- Middle bone of a robotic finger, 12 a year. Datum: its lower joint. x across, y to the back, z towards the tip.
- Lower joint: 2 mm pin between cheeks 6.8 mm apart.
- Upper joint: 2 mm pin at y = 4.5, z = 26.8, in a fingertip fork also 6.8 mm wide.
- A push link bends the finger through a locked 2.5 mm pin at y = 2.8, z = -4.7. The link lies between x = 0.9 and 3.1.
- In a fist the link pushes with up to 63 N, on a line 4.2 mm from the lower joint.
- With the finger straight, a 2 mm cross pin sits at y = 4.2, z = 7.
- In a fist, the fingertip's lug (radius 3 mm) comes to y = -1.1, z = 19.5.
- Both joints must turn freely.

The two obstacles draw the shape. The cross pin is behind the bone near its root, and the fingertip's lug comes in front of it higher up. A straight bar would not miss both comfortably, so the bone keeps forward at the bottom and bows back above. It clears each by about 0.5 mm.

It is 6.2 mm wide, which leaves 0.3 mm beside each cheek. The heel for the link's pin is only 3.8 mm wide and flush with one side. That leaves the link its own space, and lets the whole piece lie flat on the printer's bed without support.

I print it solid in PLA. The link's push makes 63 x 4.2 = 265 N mm at the joint. Just above, the bone is 3.8 mm deep, and the stress there is about 16 MPa. The joints are reamed to 2.03 mm to run on their pins. The heel hole is drilled to 2.5 mm, so a grooved pin locks in it.

The model, in CadQuery:

```python
"""Middle segment."""

import math
import cadquery as cq

SIDE_PLAY = 0.3  # beside every link
PUSH_PLAY = 0.2  # between the heel and the push link
PIN_D, HEEL_PIN_D = 2, 2.5  # the heel's hole is drilled to its pin's size, so that the grooved pin locks
RUN_PLAY = 0.03  # of a reamed hole on its pin: the links magnify it twenty times at a fingertip
FREE_D = PIN_D + RUN_PLAY
EDGE_BREAK = 0.3
FINGER_W, CHEEK_T = 10.8, 2
FORK_W = FINGER_W - 2 * CHEEK_T
TONGUE_W = FORK_W - 2 * SIDE_PLAY
COUPLER_T = 2.2
COUPLER_X = TONGUE_W / 2 - COUPLER_T
HEEL_X = COUPLER_X - PUSH_PLAY
HEEL_R = 2.5
TONGUE_R = 2.5
HEEL = (2.8, -4.7)  # behind the lower joint, where the link pushes
TIP_JOINT = (4.5, 26.8)  # from the lower joint
MIDDLE_KNOTS = [((0, 0), 2.6), ((0.2, 3), 1.9), ((-0.2, 5.6), 2.3), ((1.2, 8.6), 1.8), ((4.6, 20), 1.8), (TIP_JOINT, TONGUE_R)]


def polar(center, radius, angle):
    return (center[0] + radius * math.cos(angle), center[1] + radius * math.sin(angle))


def bar(*knots):
    """Outline of a link through its knots (point, radius), with straight flanks from each to the next."""
    outline = cq.Sketch()
    for point, radius in knots:
        outline = outline.push([point]).circle(radius).reset()
    for (a, ra), (b, rb) in zip(knots, knots[1:]):
        heading = math.atan2(b[1] - a[1], b[0] - a[0])
        spread = math.acos((ra - rb) / math.dist(a, b))
        left, right = heading + spread, heading - spread
        corners = [polar(a, ra, right), polar(b, rb, right), polar(b, rb, left), polar(a, ra, left)]
        outline = outline.polygon(corners + corners[:1])
    return outline.clean()


def pin_holes(link, face, d, *places):
    """Holes along x at points of the face's workplane, with a lead-in in the face where the pin enters."""
    return link.copyWorkplane(face).pushPoints(places).cskHole(d, d + 2 * EDGE_BREAK, 90)


side = cq.Workplane("YZ", origin=(-TONGUE_W / 2, 0, 0))
heel = side.placeSketch(bar(((0, 0), TONGUE_R), (HEEL, HEEL_R))).extrude(HEEL_X + TONGUE_W / 2)

segment = (
    cq.Workplane("YZ", origin=(-TONGUE_W / 2, 0, 0))
    .placeSketch(bar(*MIDDLE_KNOTS))  # two barrels at its root; bowed to pass the cross pin and the fingertip's lug
    .extrude(TONGUE_W)
    .faces("<X or >X")
    .edges()
    .chamfer(EDGE_BREAK)
    .union(heel)
)
segment = pin_holes(segment, cq.Workplane("YZ", origin=(TONGUE_W / 2, 0, 0)), FREE_D, (0, 0), TIP_JOINT)
segment = pin_holes(segment, cq.Workplane("ZY", origin=(-TONGUE_W / 2, *HEEL)), HEEL_PIN_D, (0, 0))

result = segment
```
